An exhaust silencer sits close behind a painted sheet cover on a carrier's engine bay. Put something between them.

Take the drum's middle as the datum, y along the drum and z up. The drum is 100 mm in diameter and 270 mm long, and reaches 350 °C. Its surface is 34 mm from the cover's inner face. An outlet socket with its clamp points down at y -30 and ends at z -88.

Your part is carried by the cover and comes off with it, through a wall opening whose edges are at y -242, y 135 and z 86. M6 screws through the cover may sit where you like, with spacers 10 mm long. The engine shakes, and rain can blow in. One a machine, 40 a year.

Paint or zinc wouldn't last next to a 350 °C drum, so this is bare stainless 304. A flat 2 mm sheet, laser cut, does the job. On its spacers it stands 10 mm off the cover and 22 mm off the drum, with air on both faces.

It measures 270 × 180 mm, from y -150 to 120 and z -109 to 71. That covers the drum's height and reaches 21 mm below the outlet's clamp. At the y 135 end the opening stops level with the drum. I keep 15 mm clear of that edge so the cover goes in without catching, and so the drum's last 15 mm stay unshielded.

Three 6.6 mm holes in a triangle hold it. Three points always seat on their spacers, and the sheet can't swing about a line between two. The corners are rounded to 12 mm.

The part in build123d (millimetres):

```python
"""Heat shield, drawn flat: x is the brief's y less 270, y is the brief's z plus 914, and z runs from the face toward the drum to the face toward the cover."""

from build123d import *

UP = (0, 0, 1)
DOWN = (0, 0, -1)
AHEAD = (1, 0, 0)
FAR = (0, 1, 0)
CLEAR = {3: 3.4, 4: 4.5, 5: 5.5, 6: 6.6, 8: 9, 10: 11, 12: 13.5, 16: 17.5, 20: 22}
RIVET_NUT = {6: (9, 12, 13.5, 6.5), 8: (11, 14, 15, 8)}  # countersunk blind rivet nuts: hole, head, length as set, thread
COVER_T = 2
SHIELD_SCREWS = [(-315, 965), (-240, 893), (-315, 822)]


def at(point, z=UP, x=None):
    """The place at a point whose own Z, and X if given, lie along these directions."""
    return Location(Plane(origin=point, z_dir=z, x_dir=x or (FAR if abs(z[0]) > 0.9 else AHEAD)))


def outline(points, r=0):
    """A polygon with rounded corners; a third number is that corner's own radius."""
    with BuildSketch() as s:
        Polygon(*[p[:2] for p in points], align=None)
        for p in points:
            if radius := p[2] if len(p) > 2 else r:
                fillet(s.vertices().sort_by_distance((p[0], p[1], 0))[0], radius)
    return s.sketch


def oblong(x0, x1, y0, y1, r=0):
    return outline([(x0, y0), (x1, y0), (x1, y1), (x0, y1)], r)


def holes(d, points):
    """Round holes in the open sketch."""
    with Locations(*points):
        Circle(d / 2, mode=Mode.SUBTRACT)


def nut_seat(d, t, points, axis=UP):
    """Countersunk holes for rivet nuts, through a wall of the open part."""
    with Locations(*[at(p, axis) for p in points]):
        CounterSinkHole(RIVET_NUT[d][0] / 2, RIVET_NUT[d][1] / 2, t, 90)


section = oblong(-420, -150, 805, 985, 12)
t = COVER_T
cuts = ()
bores = [(CLEAR[6], SHIELD_SCREWS)]
seats = ()
under = False

with BuildPart() as p:
    with BuildSketch():
        add(section)
        for cut in cuts:
            add(cut, mode=Mode.SUBTRACT)
        for d, points in bores:
            holes(d, points)
    extrude(amount=t)
    for d, points in seats:
        nut_seat(d, t, [(x, y, 0 if under else t) for x, y in points], DOWN if under else UP)

result = p.part
```
